This piece closes the gear room of a small servo and carries its mounting lugs; 8,000 are needed a year. Heights are from its seam with the 40.5 x 20.5 mm case below, whose 1 mm lip (38.4 x 18.4 mm, corners cut) enters it, and four M2 screws come up on 35.2 x 15.2 mm, reaching 6.2 mm past the seam. The 6 mm output shaft stands 10 mm off centre in a 6 x 10 x 2.5 mm ball bearing at 12.1 mm (290 N); two 4.05 mm bushes, 2 mm long, sit at 11.3 mm, 11 and 20.2 mm from that axis (up to 250 N). Gears turn up to 11.25 mm, a 2.5 mm stop pin circling at radius 5.5 mm and reaching 9.45 mm must be caught 5 degrees past ±90 (zero points away from the bushes; 490 N), the horn's underside is at 16.3 mm, a label goes on top, and the lugs rest on a plate at 3.5 mm with M3 screws on 48 x 10 mm.

Bearing, bushes and stop all refer to one axis, so I mill the piece from 6061-T6 and anodise it black. The walls are 1 mm. The room's corners are cut at 45 degrees, which leaves metal round the four blind M2 threads.

The bearing's top lies 0.6 mm above the plain top face. A boss 13 mm across and 2 mm high covers it and stays 0.3 mm under the horn. The bearing seat is 9.99 mm for a light press.

The bushes need more depth than the roof gives, which is 1.2 mm under the label, so a 6 mm wide rib hangs under it with both 4 mm seats. Two shoulders, 1.75 mm past the output axis, catch the stop pin 5 degrees beyond the travel.

The lugs are 2.5 mm thick with 0.5 mm radii where they meet the crown above. Their 4.5 mm holes stand on 49 x 10 mm, which still passes M3 screws on 48 x 10, and are open to the tips. A 0.2 mm recess takes the label.

The part in build123d (millimetres):

```python
"""Top case. Z counts from the base of the servo, so the seam lies at z = 26."""

import math
from collections import namedtuple
from build123d import *

LENGTH, WIDTH, HEIGHT, CORNER_R = 40.5, 20.5, 40, 2
HIGH_SEAM = 26
SEAM_CHAMFER = 0.2
WALL = 1
ROOM_CUT, ROOM_R = 5.75, 3.2  # the room inside has cut corners, where the screws pass
SCREW_X, SCREW_Y = 17.6, 7.6
SCREW_D = 2
SCREW_TAP_DRILL = 1.6
SCREW_THREAD, SCREW_DRILLED = 7.2, 9  # depths in the top case
LEAD_IN, SMALL_LEAD_IN = 0.3, 0.15
LUG_SPAN, LUG_Z, LUG_THICK, LUG_R = 54.5, 29.5, 2.5, 2.5
LUG_PITCH_X, LUG_PITCH_Y, LUG_HOLE = 49, 10, 4.5  # also passes M3 screws on the standard servo pattern, 48 x 10
LUG_MOUTH, LUG_TIP_R = 3.6, 0.4
CROWN_R, CROWN_CHAMFER = 1.5, 0.8
BLEND_R = 0.5  # at the roots of the lugs and the boss
BOSS_D, BOSS_HEIGHT, BOSS_CHAMFER = 13, 2, 0.5
DISH_D, DISH_DEPTH, NOTCH_WIDTH, NOTCHES = 10.2, 0.5, 1, 4
SHAFT_HOLE = 6.4
LABEL_X = 8.7
LABEL_LENGTH = 18.6
LABEL_WIDTH = 14.6
LABEL_R = 2
LABEL_RECESS, LABEL_PLAY = 0.2, 0.2
ROOF = 38.6
PAD_Z, PAD_WIDTH = 37.5, 6  # rib that holds the bushes
STOP_Z, STOP_FROM, STOP_TO, STOP_Y, STOP_R = 33.7, 1.75, 4.5, 5, 2.1  # shoulders beside the output axis
Teeth = namedtuple("Teeth", "module count shift backlash angle", defaults=(0, 20))
SLOW_SHIFT, SLOW_BACKLASH, SLOW_ANGLE = 0.25, 0.04, 25
PINION_2, WHEEL_3 = Teeth(0.4, 9, SLOW_SHIFT, 0, SLOW_ANGLE), Teeth(0.4, 37, -SLOW_SHIFT, SLOW_BACKLASH, SLOW_ANGLE)
PINION_3, OUTPUT_WHEEL = Teeth(0.5, 10, SLOW_SHIFT, 0, SLOW_ANGLE), Teeth(0.5, 34, -SLOW_SHIFT, SLOW_BACKLASH, SLOW_ANGLE)


def centres(pinion, wheel):
    return pinion.module * (pinion.count + wheel.count) / 2


OUTPUT_X = -10
CENTRE_X = OUTPUT_X + centres(PINION_3, OUTPUT_WHEEL)
SHORT_X = CENTRE_X + centres(PINION_2, WHEEL_3)
BUSH_D, BUSH_LENGTH, BUSH_Z = 4, 2, 37.3
BEARING_WIDTH = 2.5
TOP_BEARING_Z = 38.1
BEARING_SEAT = 9.99
RELIEF_D = 8.6
RELIEF_DEPTH = 0.2
ON = (Align.CENTER, Align.CENTER, Align.MIN)
UNDER = (Align.CENTER, Align.CENTER, Align.MAX)
SCREWS = [(sx * SCREW_X, sy * SCREW_Y) for sx in (-1, 1) for sy in (-1, 1)]
ROOM_LENGTH, ROOM_WIDTH = LENGTH - 2 * WALL, WIDTH - 2 * WALL


def case_outline(radius=CORNER_R):
    with BuildSketch() as outline:
        RectangleRounded(LENGTH, WIDTH, radius)
    return outline.sketch


def octagon(length, width, cut, radius):
    with BuildSketch() as outline:
        Rectangle(length, width)
        chamfer(outline.vertices(), cut)
        fillet(outline.vertices(), radius)
    return outline.sketch


def room(inset=0):
    """The gear room's outline, which the lip of the case below follows."""
    return octagon(ROOM_LENGTH - 2 * inset, ROOM_WIDTH - 2 * inset, ROOM_CUT - inset * (2 - math.sqrt(2)), ROOM_R - inset)


def lug_outline():
    with BuildSketch() as outline:
        RectangleRounded(LUG_SPAN, WIDTH, LUG_R)
        with GridLocations(LUG_PITCH_X, LUG_PITCH_Y, 2, 2):
            Circle(LUG_HOLE / 2, mode=Mode.SUBTRACT)
        with GridLocations(LUG_SPAN, LUG_PITCH_Y, 2, 2):
            Rectangle(LUG_SPAN - LUG_PITCH_X, LUG_MOUTH, mode=Mode.SUBTRACT)
        fillet([v for v in outline.vertices() if abs(v.X) > LUG_SPAN / 2 - 0.01 and abs(v.Y) < (LUG_PITCH_Y + LUG_HOLE) / 2], LUG_TIP_R)
    return outline.sketch


def upper_room():
    """The room under the roof, less the two shoulders that the stop pin meets."""
    with BuildSketch() as outline:
        add(room())
        with Locations((OUTPUT_X + (STOP_FROM + STOP_TO) / 2, 0)):
            with GridLocations(0, ROOM_WIDTH, 1, 2):
                Rectangle(STOP_TO - STOP_FROM, ROOM_WIDTH - 2 * STOP_Y, mode=Mode.SUBTRACT)
        roots = outline.vertices().filter_by_position(Axis.X, OUTPUT_X, 0)
        fillet([v for v in roots if abs(v.Y) > STOP_Y + 1], STOP_R)
    return outline.sketch


def bush_pad():
    with BuildSketch() as outline:
        with Locations(((CENTRE_X + SHORT_X) / 2, 0)):
            SlotCenterToCenter(SHORT_X - CENTRE_X, PAD_WIDTH)
    return outline.sketch


def label_outline(play=0):
    with BuildSketch() as outline:
        RectangleRounded(LABEL_LENGTH + 2 * play, LABEL_WIDTH + 2 * play, LABEL_R + play)
    return outline.sketch


def rims(part, z, diameter):
    """The circular edges of that diameter at that height."""
    return [e for e in part.edges().filter_by(GeomType.CIRCLE) if abs(e.center().Z - z) < 1e-3 and abs(2 * e.radius - diameter) < 1e-3]


def level(part, z):
    """The largest flat face at that height."""
    return part.faces().filter_by(Plane.XY).filter_by_position(Axis.Z, z - 1e-3, z + 1e-3).sort_by(SortBy.AREA)[-1]


lug_top, boss_top, seat_top = LUG_Z + LUG_THICK, HEIGHT + BOSS_HEIGHT, TOP_BEARING_Z + BEARING_WIDTH
with BuildPart() as case:
    # The crown blends into a plate, which is then trimmed to the lugs
    with Locations((0, 0, LUG_Z)):
        Box(2 * LUG_SPAN, 2 * WIDTH, LUG_THICK, align=ON)
    extrude(Pos(0, 0, lug_top) * case_outline(CROWN_R), HEIGHT - lug_top)
    fillet(level(case, lug_top).inner_wires()[0].edges(), BLEND_R)
    extrude(lug_outline(), HEIGHT, mode=Mode.INTERSECT)
    chamfer(case.edges().group_by(Axis.Z)[-1], CROWN_CHAMFER)
    extrude(Pos(0, 0, HIGH_SEAM) * case_outline(), LUG_Z - HIGH_SEAM)
    chamfer(case.edges().group_by(Axis.Z)[0], SEAM_CHAMFER)
    extrude(Pos(LABEL_X, 0, HEIGHT) * label_outline(LABEL_PLAY), -LABEL_RECESS, mode=Mode.SUBTRACT)
    # Boss with its dish and notches
    with Locations((OUTPUT_X, 0, HEIGHT)):
        Cylinder(BOSS_D / 2, BOSS_HEIGHT, align=ON)
    chamfer(case.edges().group_by(Axis.Z)[-1], BOSS_CHAMFER)
    fillet(rims(case, HEIGHT, BOSS_D), BLEND_R)
    with Locations((OUTPUT_X, 0, boss_top)):
        CounterBoreHole(SHAFT_HOLE / 2, DISH_D / 2, DISH_DEPTH, boss_top - ROOF)
        with PolarLocations((BOSS_D + DISH_D) / 4, NOTCHES):
            Box(BOSS_D - DISH_D, NOTCH_WIDTH, DISH_DEPTH, align=UNDER, mode=Mode.SUBTRACT)
    # Gear room, stop shoulders and the seats of the bearing and the bushes
    extrude(Pos(0, 0, HIGH_SEAM) * room(), STOP_Z - HIGH_SEAM, mode=Mode.SUBTRACT)
    chamfer(level(case, HIGH_SEAM).inner_wires()[0].edges(), LEAD_IN)
    extrude(Pos(0, 0, STOP_Z) * upper_room(), ROOF - STOP_Z, mode=Mode.SUBTRACT)
    extrude(Pos(0, 0, PAD_Z) * bush_pad(), ROOF - PAD_Z)
    with Locations((OUTPUT_X, 0, ROOF)):
        Cylinder(BEARING_SEAT / 2, seat_top - ROOF, align=ON, mode=Mode.SUBTRACT)
        Cylinder(RELIEF_D / 2, seat_top + RELIEF_DEPTH - ROOF, align=ON, mode=Mode.SUBTRACT)
    with Locations((CENTRE_X, 0, BUSH_Z), (SHORT_X, 0, BUSH_Z)):
        Cylinder(BUSH_D / 2, BUSH_LENGTH, align=ON, mode=Mode.SUBTRACT)
    chamfer(rims(case, ROOF, BEARING_SEAT), LEAD_IN)
    chamfer(rims(case, PAD_Z, BUSH_D), SMALL_LEAD_IN)
    with Locations(*[(x, y, HIGH_SEAM) for x, y in SCREWS]):
        Cylinder(SCREW_D / 2, SCREW_THREAD, align=ON, mode=Mode.SUBTRACT)
        Cylinder(SCREW_TAP_DRILL / 2, SCREW_DRILLED, align=ON, mode=Mode.SUBTRACT)

result = case.part
```
